A track's rear axle is fixed at each end by an M6 screw through a slot in a wall. We need a small piece under each screw head that an adjuster can pull, so the belt can be tightened and the axle kept square. Four per robot, 1,200 a year.

Datum is the middle of the slot, on the wall's face. The slot lets the M6 screw move 7 mm each way, fore and aft, and is 20.6 mm long overall. The adjuster is an M6 screw parallel to the slot, 11 mm off the wall. It comes from a beam 67 mm to the rear and pulls rearward with up to 252 N. It doesn't travel itself, so your piece has to run along its thread.

A tray wall begins 33 mm ahead of the datum on the inboard side. Keep the slot covered at every setting, because water and grit lie behind it. One design should suit all four places.

A flat plate under the axle's screw with a tab for the adjuster does the whole job, so I laser it from 3 mm 304 and bend it once. The tab's hole is drilled after bending, because its edge is only 1.7 mm from the bend and a lasered hole would be pulled oval. A nut is welded to the tab to run on the adjuster. Stainless can be left uncoated where the piece slides.

The plate is 28 mm wide and its round nose reaches 18 mm ahead of the axle hole. Drawn fully back, the nose still ends 11 mm ahead of the slot's middle, and the slot ends at 10.3. Fully forward it reaches 25 mm, short of the tray wall at 33.

The tab's outer face is 32 mm behind the axle hole. Its own hole is 11 mm above the wall, in line with the adjuster. At 252 N, with a 9.5 mm lever to the middle of the plate, the bend carries 2,394 N mm, or 57 MPa across 28 × 3 mm. The steel yields above 200.

The shape is symmetrical about the slot's line, so the same piece fits inboard and outboard, left and right.

CAD program (FreeCAD, mm):

```python
"""Tension slider. The adjuster, in a nut welded to the tab's front face, draws the axle back.

Drawn lying flat, from the middle of the axle hole on the wall's face: x forward, z off the wall.
"""

import FreeCAD as App
import Part
from FreeCAD import Vector
from math import cos, radians, sin

FRONT = Vector(1, 0, 0)
UP = Vector(0, 0, 1)
CLEAR = {3: 3.4, 4: 4.5, 5: 5.5, 6: 6.6, 8: 9}  # ISO 273 medium
BEAM_HALF = 350
BLOCK_BOLT_IN = 17
SKIRT_OUT = 322
SLIDER_T, SLIDER_W, SLIDER_L, SLIDER_TAB, SLIDER_JACK = 3, 28, 32, 19, BEAM_HALF - BLOCK_BOLT_IN - SKIRT_OUT
SLIDER_NOSE = 4  # it covers the axle's slot over the whole travel


def polar(centre, r, angle):
    return centre[0] + r * cos(radians(angle)), centre[1] + r * sin(radians(angle))


def hole(start, along, d, depth):
    return Part.makeCylinder(d / 2, depth, start, along)


def flange(root, t, height, width):
    """A right-angled flange of inner radius t, turned up at the back, from x = -root where the bend begins."""

    def at(x, z):
        return Vector(x, -width / 2, z)

    centre = (-root, 2 * t)
    outer = [at(*polar(centre, 2 * t, angle)) for angle in (270, 225, 180)]
    inner = [at(*polar(centre, t, angle)) for angle in (180, 225, 270)]
    top_out = at(-root - 2 * t, height)
    top_in = at(-root - t, height)
    section = Part.Wire([
        Part.Arc(*outer).toShape(),
        Part.makeLine(outer[2], top_out),
        Part.makeLine(top_out, top_in),
        Part.makeLine(top_in, inner[0]),
        Part.Arc(*inner).toShape(),
        Part.makeLine(inner[2], outer[0]),
    ])
    return Part.Face(section).extrude(Vector(0, width, 0))


root = SLIDER_L - 2 * SLIDER_T
half = SLIDER_W / 2
back_right = Vector(-root, -half, 0)
front_right = Vector(SLIDER_NOSE, -half, 0)
front_left = Vector(SLIDER_NOSE, half, 0)
back_left = Vector(-root, half, 0)
outline = Part.Wire([
    Part.makeLine(back_right, front_right),
    Part.Arc(front_right, Vector(SLIDER_NOSE + half, 0, 0), front_left).toShape(),
    Part.makeLine(front_left, back_left),
    Part.makeLine(back_left, back_right),
])
slider = Part.Face(outline).extrude(UP * SLIDER_T)
slider = slider.fuse(flange(root, SLIDER_T, SLIDER_TAB, SLIDER_W)).removeSplitter()
slider = slider.cut(hole(Vector(0, 0, 0), UP, CLEAR[6], SLIDER_T))
slider = slider.cut(hole(Vector(-SLIDER_L, 0, SLIDER_JACK), FRONT, CLEAR[6], SLIDER_T))

result = slider
Part.show(result)
```
